Two fixed rear wheels carry much of a trolley vacuum across gritty, wet floors. This part is the hard wheel body; a soft tyre is moulded onto it afterwards.
- Runs freely on a fixed 12 mm steel axle.
- Along the axle it has 34.2 mm between the axle's clamp and a washer.
- Tyre: 138 mm inside, 150 mm outside, 28 mm wide, flush with the wheel's outer face.
- Load: 200 N standing; allow 400 N for bumps.
- The outer side is seen and gets splashed.
- 40,000 a year, two per machine.

With no bearing to buy, the body itself must run on the steel axle. PP does that at walking pace, does not rust, and moulds in one shot.

The hub is 33 mm long and nearly fills the room between clamp and washer, so the wheel cannot wander sideways. Its bore starts at 12.3 mm and widens to 13 mm for draft. It stands 5 mm further inward than the rim and keeps the tyre off the clamp.

A closed 3 mm face on the outside sheds dirt. Behind it, eight spokes 2 mm thick at the root and 23 mm deep join hub to rim. If one spoke took the whole 400 N, it would see about 400/(1.7 × 23) = 10 MPa.

The pockets behind the face open inward and the bore widens outward, so a plain two-part mould is enough, with the bore's pin on its outer half. The rim is about 3 mm thick, like the face.

CAD program (FreeCAD, mm):

```python
"""Wheel. Z points outward; the face is at hub_l, the spokes lie behind it."""

import math

import FreeCAD as App
import Part
from FreeCAD import Vector

wall = 3
axle_d = 12
rim_r = 69
hub_l = 33
wheel_w = 28


def turned(*points):
    """A body of revolution about Z through (r, z) points."""
    outline = [Vector(r, 0, z) for r, z in points]
    face = Part.Face(Part.makePolygon(outline + outline[:1]))
    return face.revolve(Vector(0, 0, 0), Vector(0, 0, 1), 360)


def rib(x0, x1, z0, z1, root=2.4):
    """A drafted rib along X from x0 to x1, with its root at z0."""
    r = root / 2
    t = r - abs(z1 - z0) * math.tan(math.radians(0.6))
    outline = [Vector(x0, y, z) for y, z in [(-r, z0), (r, z0), (t, z1), (-t, z1)]]
    face = Part.Face(Part.makePolygon(outline + outline[:1]))
    return face.extrude(Vector(x1 - x0, 0, 0))


inner, bore = hub_l - wheel_w, axle_d / 2 + 0.15
wheel = turned(
    (bore, 0),
    (bore + 3.2, 0),
    (bore + 3.6, hub_l - wall),
    (rim_r - 3.4, hub_l - wall),
    (rim_r - 2.9, inner),
    (rim_r, inner),
    (rim_r - 0.4, hub_l),
    (bore + 0.35, hub_l),
)

spoke = rib(bore + 2, rim_r - 2, hub_l - 1, inner + 2, 2)
spokes = [spoke.rotated(Vector(0, 0, 0), Vector(0, 0, 1), i * 45) for i in range(8)]
wheel = wheel.multiFuse(spokes).removeSplitter()

result = wheel
Part.show(result)
```
